This gear turns the drive through a right angle in a small robot car's gearbox. It takes 3:1 from the motor and passes the motion to the next gear.

Datum: the gear's own axis, a fixed 2 mm steel pin, at the level of the motor's axis. Z runs along the pin.
- Motor pinion: acetal, 8 teeth, module 0.55, profile shift 0.4, tip radius 2.9 mm. Its axis crosses the pin at Z 0, and its teeth lie 4.45 to 9.75 mm from the pin.
- Driven gear: acetal, 36 teeth, module 0.5, profile shift -0.4, 11.25 mm from the pin, teeth from Z -1.3 to 0.6, tip radius 9.5 mm.
- A case boss at Z -7.4 takes the thrust. Another gear starts at Z 1.2 on the same pin.
- A 5.4 mm shaft runs parallel to the pin, 11.25 mm away.
- With the wheel held: 5 N on the teeth it drives.
- 3,200 rpm, greased. 80,000 a year.

Both mating gears are acetal, so this one is nylon, and neither mesh runs a plastic on itself. It is injection moulded in one piece.

The 24 crown teeth stand on a disc between radii of 6.3 and 7.5 mm, well inside the length of the motor pinion. Each has the shape of the rack that rolls on that pinion at its radius. Their tips stop at Z -1.75, which leaves 0.45 mm to the large driven gear. The disc's rim, at 7.7 mm, passes the neighbouring shaft by 0.85 mm.

The gear's own pinion has 9 teeth of module 0.5, shifted outward by 0.4. If one tooth takes 5 N at its tip, its root sees 6 x 5 x 1.15 / (1.9 x 0.72²) = 35 MPa. A test with the wheel held should confirm that.

The crown mesh pushes the gear down on its boss, where it runs on a raised ring. The bore is 2.12 mm and runs the full 8.4 mm height, which keeps the crown from tipping.

The model, in CadQuery:

```python
"""Crown gear."""

import math
import cadquery as cq

CASE_DRAFT = 1.5
PIN_D = 2
RUN = 0.2
GEAR_RUN = 0.12  # the gear's bore on its steel pin
LEAD_IN = 0.3
PRESSURE_ANGLE, THINNING, TIP_CLEAR = 20, 0.05, 0.15  # each tooth is thinned for backlash
ROOT_ROUND = 0.35  # in modules


class Gear:
    def __init__(self, teeth, module, shift, tip, root, foot):  # profile shift, tip and root radius, a tooth's width at the root
        self.teeth, self.module, self.shift = teeth, module, shift
        self.tip, self.root, self.foot = tip, root, foot


MOTOR_PINION, CROWN_TEETH = Gear(8, 0.55, 0.4, 2.9, 1.6, 0.6), 24  # the motor pinion's tips pass through a 6.05 mm hole in the case
CROWN_PINION = Gear(9, 0.5, 0.4, 2.9, 1.6, 0.65)
CROWN_R, CROWN_TIPS = (6.3, 7.5), (1.75, 1.8)  # inner and outer end of the crown's teeth, and their tips there from the motor's axis
HUB_D, THRUST_D, GATE_SINK = 6, 3.8, 0.4  # each hub runs on a raised ring; the gate's stub lies in the recess round it
CROWN_Z = (-7.4, -4.6, -3.4, 1)  # the mesh holds the hub down on its boss; the long bore keeps the crown from tipping


def slope(degrees):
    return math.tan(math.radians(degrees))


def ring(*points):
    """A body turned about Z from (radius, height) corners."""
    return cq.Workplane("XZ").polyline(points).close().revolve(360, (0, 0, 0), (0, 1, 0))


def drafted(d, z0, z1, angle):
    """A round boss or core pin: d across at z0, narrowing toward z1."""
    return ring((0, z0), (d / 2, z0), (d / 2 - abs(z1 - z0) * slope(angle), z1), (0, z1))


def bore(d, z0, z1):
    """A straight bore from z0 to z1, with a lead-in at its mouth."""
    return ring((0, z0), ((d + LEAD_IN) / 2, z0), (d / 2, z0 + math.copysign(LEAD_IN, z1 - z0)), (d / 2, z1), (0, z1))


def base_radius(gear):
    return gear.module * gear.teeth / 2 * math.cos(math.radians(PRESSURE_ANGLE))


def half_tooth(gear, r):
    """Half the angle that an involute tooth fills at radius r."""
    alpha, beta = math.radians(PRESSURE_ANGLE), math.acos(base_radius(gear) / r)
    thickness = gear.module * (math.pi / 2 + 2 * gear.shift * math.tan(alpha)) - THINNING
    return thickness / (gear.module * gear.teeth) + math.tan(alpha) - alpha - math.tan(beta) + beta


def spur_gear(gear, z0, z1):
    """A spur gear with one tooth on +X: involute from the base circle out, straight below it, and rounded into the root."""
    base, foot, pitch = base_radius(gear), gear.foot / (2 * gear.root), 2 * math.pi / gear.teeth
    middle = (base + gear.tip) / 2

    def at(r, angle):
        return r * math.cos(angle), r * math.sin(angle)

    outline = cq.Workplane("XY", origin=(0, 0, z0)).moveTo(*at(base, -half_tooth(gear, base)))
    for k in range(gear.teeth):
        turn = k * pitch
        outline = (
            outline
            .threePointArc(at(middle, turn - half_tooth(gear, middle)), at(gear.tip, turn - half_tooth(gear, gear.tip)))
            .lineTo(*at(gear.tip, turn + half_tooth(gear, gear.tip)))
            .threePointArc(at(middle, turn + half_tooth(gear, middle)), at(base, turn + half_tooth(gear, base)))
            .lineTo(*at(gear.root, turn + foot))
            .lineTo(*at(gear.root, turn + pitch - foot))
        )
        if k < gear.teeth - 1:
            outline = outline.lineTo(*at(base, turn + pitch - half_tooth(gear, base)))
    return (
        outline.close()
        .extrude(z1 - z0)
        .edges("|Z")
        .filter(lambda e: math.hypot(e.Center().x, e.Center().y) < gear.root + 0.01)
        .fillet(ROOT_ROUND * gear.module)
    )


def crown_section(r, top):
    """A crown tooth at radius r: the rack that rolls on the motor pinion there."""
    rolling = r * MOTOR_PINION.teeth / CROWN_TEETH
    lean = math.tan(math.acos(base_radius(MOTOR_PINION) / rolling))
    half = math.pi * r / CROWN_TEETH - rolling * half_tooth(MOTOR_PINION, rolling) - THINNING
    bottom = MOTOR_PINION.tip + TIP_CLEAR
    flank = [(half + (top - rolling) * lean, -top), (half + (bottom - rolling) * lean, -bottom), (half + (bottom - rolling) * lean, CROWN_Z[2])]
    return cq.Workplane("YZ", origin=(r, 0, 0)).polyline(flank + [(-y, z) for y, z in flank[::-1]]).close().val()


def gear_hub(back, end):
    """The hub under a wheel, with its thrust ring."""
    return drafted(HUB_D, back, end + GATE_SINK, CASE_DRAFT).union(drafted(THRUST_D, end + GATE_SINK, end, CASE_DRAFT))


hub, back, face, top = CROWN_Z
root_z = -MOTOR_PINION.tip - TIP_CLEAR
tooth = cq.Workplane(obj=cq.Solid.makeLoft([crown_section(r, tip) for r, tip in zip(CROWN_R, CROWN_TIPS)], True))

gear = ring((0, back), (CROWN_R[1] + RUN, back), (CROWN_R[1] + RUN, root_z), (CROWN_R[0] - RUN, root_z), (CROWN_R[0] - 2 * RUN, face), (0, face))
gear = gear.union(gear_hub(back, hub))
for k in range(CROWN_TEETH):
    gear = gear.union(tooth.rotate((0, 0, 0), (0, 0, 1), k * 360 / CROWN_TEETH))
gear = gear.union(spur_gear(CROWN_PINION, face, top))
gear = gear.cut(bore(PIN_D + GEAR_RUN, hub, top))

result = gear
```
